We need a hub that fixes the tail drive's gear to the rotor mast of a small helicopter, 20 a year. Take the gear's lower face as zero, with up positive.

The mast is 19.98 mm in diameter and has a 4 mm cross hole at -15 mm. The gear is acetal, 12 mm thick, with a 30 mm bore and four 4.5 mm holes on a 42 mm circle. Its lightening windows start 27 mm from the axis and should stay open. Below, the mast is free down to -62 mm.

The mast turns at 1,300 rpm. The worst load is a full stroke of tail pitch: 500 N at the gear's 65 mm pitch radius, about 32 N m. The gear must run true, and must come off its hub for replacement.

Running true matters most, so the 20.02 mm mast bore and the 29.9 mm gear seat are turned in one chucking. The seat is 11 mm long in a 12 mm gear.

The gear rests on a flange 52 mm across, just inside its windows. The flange is 8 mm thick and tapped M4 right through, so four screws from above hold the gear and no nuts are needed.

Below the flange, a 30 mm sleeve reaches down to -24 mm and takes a 4 mm spring pin through hub and mast. At 32 N m each of the pin's two shear planes carries 32 / 0.020 = 1.6 kN. A 5 mm wall of 7075 around the mast bears that where a softer alloy would have less in hand. The hub is anodised.

CAD program (CadQuery, mm):

```python
"""Take-off hub."""

import cadquery as cq

TAKE_OFF_Z = 476
TAKE_OFF_SCREWS = 21
TAKE_OFF_PIN_Z = 461

TAKE_OFF_HUB = [(10.01, -24), (15, -24), (15, -8), (26, -8), (26, 0), (14.95, 0), (14.95, 10.5), (14.45, 11), (10.51, 11), (10.01, 10.5)]

part = cq.Workplane("XZ").polyline(TAKE_OFF_HUB).close().revolve(360, (0, 0), (0, 1))

screw_holes = (
    cq.Workplane("XY", origin=(0, 0, -8))
    .polarArray(TAKE_OFF_SCREWS, 45, 360, 4)
    .circle(4 / 2)
    .extrude(8)
)
cross_hole = (
    cq.Workplane("XZ", origin=(0, 0, TAKE_OFF_PIN_Z - TAKE_OFF_Z))
    .circle(4 / 2)
    .extrude(32 / 2, both=True)
)

result = part.cut(screw_holes).cut(cross_hole)
```
